Where two beams of a hanging deck meet at 60 degrees, a post pulls on their top chords. This part backs the chords from inside the corner, under the post's inner edge. It stands upright between the beams' webs and between their upper and lower chords, which are 151 mm apart. In its mid-plane, 1,376 mm from the deck's middle, the webs' faces are 176.7 mm apart, and they close toward the corner. Fillets of 6 mm already join the webs to the chords. The post brings 12 kN. Once the corner is welded, the space behind the part is closed on all sides. Eighteen are made a year, for indoor use.

The webs and chords set height and length, which leaves thickness, corners and venting to choose. At its sniped ends, which are 151 − 2 × 10 = 131 mm high, a 12 mm plate of S355 has 12 × 131 = 1,572 mm² in shear. The post's 12 kN gives 8 MPa, so stiffness under the post matters more than strength.

It is cut from 12 mm plate, since flat bar is stocked 150 mm wide, 1 mm too narrow. Both ends are cut 30 degrees off square to lie against the webs, so it is about 184 mm long on the face toward the middle and 170 mm on the other.

Its four corners have snipes of 10 × 10 mm that follow the slope of its ends. Square corners would run into the 6 mm fillets between webs and chords, and the part would stop about 12 mm short of its place. The weld round the part fills the gap of about 3 mm that is left there.

A 6 mm hole through its centre vents the closed space behind it. Without that, air heated by the last weld would blow out through the molten bead.

The part in CadQuery (millimetres):

```python
"""Inner diaphragm, about its own centre: x points away from the deck's middle, toward the corner, and z points up."""

import math
import cadquery as cq

ROOT3 = math.sqrt(3)
TAN30 = 1 / ROOT3


def reach(x, side):
    """Half the length of a chord at x from the middle, between two sides at 60 degrees that lie at side from it."""
    return (2 * side - x) / ROOT3


BEAM, FLANGE_T, WEB_T = 175, 12, 8
WEB_H = BEAM - 2 * FLANGE_T
RING_SIDE = 1545
DECK_X = (RING_SIDE - WEB_T) / 2
INNER_DIAPHRAGM_X = RING_SIDE - BEAM + FLANGE_T / 2
VENT = 6
SNIPE = 10  # clears the 6 mm fillets between webs and chords


def strip(half, slope, width):
    """Plan of a bar along y, 2 x half long on its centre line, whose ends lean by slope."""
    w = width / 2
    return [(-w, slope * w - half), (w, -slope * w - half),
            (w, half + slope * w), (-w, half - slope * w)]


x = INNER_DIAPHRAGM_X

result = (
    cq.Workplane("XY")
    .polyline(strip(reach(x, DECK_X - WEB_T / 2), -TAN30, FLANGE_T))
    .close()
    .extrude(WEB_H / 2, both=True)
    .edges("<<X[1]")
    .chamfer(SNIPE)  # the four sloping edges, at the ends' top and bottom
    .faces(">X")
    .workplane(origin=(0, 0, 0))
    .hole(VENT)
)
```
